A sheet hood, open at the front, covers a wafer gauge on a deck. Close its front, but let the gauge's drawer and a robot's blade pass. Heights are from the deck.

- Hood: 437 mm wide and 318 mm high inside. Each side wall has 3.4 mm holes 13 mm behind its front edge, at heights of 40 and 280 mm.
- Through the opening pass, on the centre line, a 300 mm wafer, up to 220 mm high, and the drawer's yoke, 282 mm wide, whose lowest screw heads are at 144 mm.
- Keep at least 5 mm from everything that moves.
- The front must come off without removing the hood.
- It carries no load but its own weight. Clean room; edges safe to touch.
- Yearly need: 12.

With no load to carry, thin sheet is enough: 1.52 mm aluminium 5052, which folds without cracking. Two side flanges, folded back to a depth of 22 mm, stiffen the face and lie against the hood's walls. Their 3.4 mm holes match those in the walls. Four M3 x 6 screws from the sides pass through both into M3 nuts behind the flanges, which a hand holds through the slot; undoing them releases the front alone.

The panel is 436 mm wide over the flanges and 315 mm high. It starts 1 mm above the deck and ends about 2 mm under the hood's top, so it touches neither. Sideways it has 1 mm of play, for at the hood's full 437 mm it might not go in: powder coating adds about 0.15 mm to the panel, and folding can add a few tenths more. The screws draw the walls in by what is left.

The slot is 330 mm wide, 15 mm more than the wafer on each side, and runs from 138.5 to 238.5 mm. That leaves about 6 mm under the screw heads and 18 mm over the wafer. Its corners have 6 mm radii.

Outline, slot and holes are laser-cut flat. All cut edges are then deburred and rounded by about 0.3 mm, since powder draws back from a sharp edge and leaves it sharp. Both bends follow, and powder coating covers the cut edges.

The part in build123d (millimetres):

```python
"""Hood front."""

from functools import cache
from build123d import *

X, Y, Z = Vector(1, 0, 0), Vector(0, 1, 0), Vector(0, 0, 1)
CLEAR = {2.5: 2.9, 3: 3.4, 4: 4.5, 5: 5.5, 6: 6.6, 8: 9}
THIN_SHEET = 1.52
MIDDLE = 838  # the deck's underside, above the floor
DECK_THICK = 9.53
DECK_TOP = MIDDLE + DECK_THICK
HOOD = 440
HOOD_HIGH = 320
HOOD_BEND = 1.52
HOOD_SLOT = (330, 986, 1086)  # width, then lower and upper edge above the floor; the part's own z = 0 is the deck's top
HOOD_FRONT_SCREWS = (40, 280)
HOOD_FRONT_HOLE = 13
HOOD_FLANGE = 22
HOOD_PLAY = 0.5  # on each side, for powder coating and folding; the screws draw the hood's walls in


def face(origin, out=Z, along=None):
    """A work plane that looks along out."""
    out = Vector(out)
    return Plane(origin=origin, x_dir=along if along is not None else (Y if abs(out.X) > 0.9 else X), z_dir=out)


def level(z):
    return Plane.XY.offset(z)


def boss(plane, points, d, height, mode=Mode.ADD):
    with BuildSketch(plane) as circles:
        with Locations(*points):
            Circle(d / 2)
    extrude(circles.sketch, amount=height, mode=mode)


def prism(plane, corners, height, r=0, mode=Mode.ADD):
    with BuildSketch(plane) as outline:
        Polygon(*corners, align=None)
        if r:
            fillet(outline.vertices(), r)
    extrude(outline.sketch, amount=height, dir=plane.z_dir, mode=mode)


def drill(plane, points, d, depth):
    boss(plane, points, d, -depth, Mode.SUBTRACT)


def folded(plane, corners, length, thick=THIN_SHEET, bend=HOOD_BEND):
    """Sheet along its middle line, with round bends."""
    with BuildSketch(plane) as section:
        with BuildLine():
            FilletPolyline(*corners, radius=bend + thick / 2)
        trace(line_width=thick)
    extrude(section.sketch, amount=length, dir=plane.z_dir)


@cache
def make_hood_front():
    """Its face lies on y = 0; the drawer and the blade pass through its slot."""
    side, t, (wide, low, high) = HOOD / 2 - 1.5 * THIN_SHEET - HOOD_PLAY, THIN_SHEET, HOOD_SLOT
    with BuildPart() as part:
        folded(level(1), [(-side, HOOD_FLANGE), (-side, t / 2), (side, t / 2), (side, HOOD_FLANGE)], HOOD_HIGH - 5)
        prism(face((0, t, 0), -Y), [(-wide / 2, low - DECK_TOP), (wide / 2, low - DECK_TOP), (wide / 2, high - DECK_TOP), (-wide / 2, high - DECK_TOP)], t, 6, Mode.SUBTRACT)
        drill(face((HOOD / 2, HOOD_FRONT_HOLE, 0), X), [(0, z) for z in HOOD_FRONT_SCREWS], CLEAR[3], HOOD)
    return part.part


result = make_hood_front()
```
